Needed 20,000 times a year, this small gear turns a gauge's 3 mm shaft from a stamped crown gear, in fuel and without other lubrication. The crown gear is laid out for 18 teeth of module 0.8 and the step-up must be 1.8; its teeth are 0.5 mm thick at a radius of 7.8 mm from its axis, which crosses the shaft's axis squarely, and they taper by 25° a side from 1.6 to 0.55 mm at tips 3.7 mm from the shaft's axis. The shaft's end has a flat 5.5 mm long, 2.2 mm across to the far side, and is pushed in from the end away from the crown's axis; fixed faces at 4.9 and 11.4 mm from that axis bound the gear, which needs 0.5 mm free at each end, and the torque reaches 15 N mm.

A ratio of 1.8 against 18 teeth sets 10 teeth. The outline is the same all along the axis, so the gear can be pressed and sintered in stainless steel with its D-shaped bore finished in the die; the flat takes the torque and retaining compound fills the 0.06 mm of play.

Ten teeth at module 0.8 leave little metal over the bore. I shift the profile outward by 0.3 module, which puts the root at 3.24 mm radius and leaves a 1.7 mm wall; unshifted it would be under the 1.5 mm that pressing asks. Each tooth is thinned by 0.1 mm, because a stamped mate will not sit exactly. The length of 5.5 mm uses the space and keeps 0.5 mm free at both ends. A 0.3 mm chamfer leads the shaft in.

The model, in CadQuery:

```python
"""Pinion, along z: z = 0 is its end nearer the crown gear's axis, 5.4 mm from it, and the shaft enters at the other end."""

from math import acos, cos, hypot, pi, radians, sin, sqrt, tan
import cadquery as cq

SHAFT_D = 3
SHAFT_FLAT = 2.2
MODULE = 0.8
PINION_TEETH = 10
PRESSURE_ANGLE = 20
SHIFT = 0.3
PINION_OD = 9.8
PINION_L = 5.5
PINION_PLAY, PINION_LEAD = 0.06, 0.3  # retaining compound fills the play, and the flat takes the torque
BACKLASH = 0.1  # off each tooth of the pinion


def d_section(diameter, across, play=0):
    """A round with a flat toward +x, grown by the play of what sits on it."""
    r = (diameter + play) / 2
    x = across - diameter / 2 + play / 2
    y = sqrt(r**2 - x**2)
    return cq.Workplane("XY").moveTo(x, y).threePointArc((-r, 0), (x, -y)).close()


alpha, pitch = radians(PRESSURE_ANGLE), MODULE * PINION_TEETH / 2
base, root, tip = pitch * cos(alpha), pitch - (1.25 - SHIFT) * MODULE, PINION_OD / 2


def flank(r, side):
    """A point of the involute at radius r."""
    roll = acos(min(base / r, 1))
    half = (pi / 2 + 2 * SHIFT * tan(alpha) - BACKLASH / MODULE) / PINION_TEETH + tan(alpha) - alpha - tan(roll) + roll
    return r * cos(half), side * r * sin(half)


tooth = (
    cq.Workplane("XY")
    .lineTo(*flank(base, 1))
    .threePointArc(flank((base + tip) / 2, 1), flank(tip, 1))
    .lineTo(*flank(tip, -1))
    .threePointArc(flank((base + tip) / 2, -1), flank(base, -1))
    .close()
    .extrude(PINION_L)
)

pinion = cq.Workplane("XY").circle(root).extrude(PINION_L)
for i in range(PINION_TEETH):
    pinion = pinion.union(tooth.rotate((0, 0, 0), (0, 0, 1), i * 360 / PINION_TEETH))

pinion = (
    pinion.edges("|Z")
    .filter(lambda e: hypot(e.Center().x, e.Center().y) < root + 0.01)
    .fillet(0.3 * MODULE)
)

pinion = pinion.cut(d_section(SHAFT_D, SHAFT_FLAT, PINION_PLAY).extrude(PINION_L))
pinion = pinion.edges(
    cq.selectors.BoxSelector((-SHAFT_D / 2, -SHAFT_D / 2, PINION_L - 0.1), (SHAFT_D / 2, SHAFT_D / 2, PINION_L + 0.1))
).chamfer(PINION_LEAD)

result = pinion
```
